A UV cabinet's swinging door has a 6 mm clear polycarbonate pane, which the chamber's 254 nm light would spoil. We need a replaceable clear liner for its inner side, 600 a year. It also carries the door switch's magnet.

In mm, X is from the centre, Y up the door from the hinge line.

- Pane: side edges at X ±363.5; the liner must not stand out past them.
- Side walls: the liner shuts against their edges, X ±357 to ±366.
- Fixed liner above: ends at Y 0.15. The gap may be 0.3.
- Floor edge: Y −307. Overlap it by at least 5, against stray UV. Catch brackets pass under the door at Y −316.
- M5 studs: X ±226, ±240 at Y −11; X ±283, ±317 at Y −299. Their nuts, 8 across flats, bear on the liner at 0.3 N m.
- Magnet, 3 diameter x 3 long: X 127, Y −310.5. The cabinet's apron is about 1 away there.

Expect wiping with 70% ethanol at 5 to 40 °C.

This sheet is there to be used up: it absorbs the UV, yellows and is replaced, while the pane outside lasts. Polycarbonate stops 254 nm light and withstands ethanol, where acrylic would craze. It also expands with the pane, so 5.5 mm holes are enough for the M5 studs. The liner is routed from masked sheet.

I chose 3 mm because the magnet is 3 mm long and then lies flush. In 2 mm sheet it would stand out 1 mm, and the apron is only about 1 mm away. Its hole is 3.1 mm across, for gluing, and leaves 1.95 mm of sheet below it.

The outline is 727 x 313.85 mm, flush with the pane's sides, and rests on 6.5 mm of each wall's edge. It starts at Y −0.15, which makes the 0.3 mm gap. It ends at Y −314, 7 mm past the floor's edge and 2 mm short of the catch brackets.

A nut at 0.3 N m pulls about 300 / (0.2 x 5) = 300 N. On 32 mm² that is 9 MPa, which polycarbonate carries easily.

The model, in CadQuery:

```python
"""Lower liner."""

import cadquery as cq

LINER = 3
CLEAR_M5 = 5.5
HAT_X = 120
DOOR_HALF = 363.5
LOWER_H = 314
LEAF_GAP = 0.15
HINGE_X = 233
HINGE_STUD = (7, 11)
CATCH_X = 300
CATCH_STUD = (17, 15)
SWITCH_MAGNET, SWITCH_MAGNET_AT = 3, (HAT_X + 7, 3.5 - LOWER_H)  # 3.4 mT at the reed when shut, 1.4 mT when 3 ajar
HINGE_HOLES = [(s * HINGE_X + t * HINGE_STUD[0], -HINGE_STUD[1]) for s in (-1, 1) for t in (-1, 1)]
CATCH_HOLES = [(s * CATCH_X + t * CATCH_STUD[0], CATCH_STUD[1] - LOWER_H) for s in (-1, 1) for t in (-1, 1)]

result = (
    cq.Workplane("XY")
    .center(0, -(LOWER_H + LEAF_GAP) / 2)
    .rect(2 * DOOR_HALF, LOWER_H - LEAF_GAP)
    .extrude(LINER)
    .edges("|Z")
    .fillet(3)
    .faces(">Z")
    .workplane(origin=(0, 0, 0))
    .pushPoints(HINGE_HOLES + CATCH_HOLES)
    .hole(CLEAR_M5)
    .faces(">Z")
    .workplane(origin=(0, 0, 0))
    .pushPoints([SWITCH_MAGNET_AT])
    .hole(SWITCH_MAGNET + 0.1)
)
```
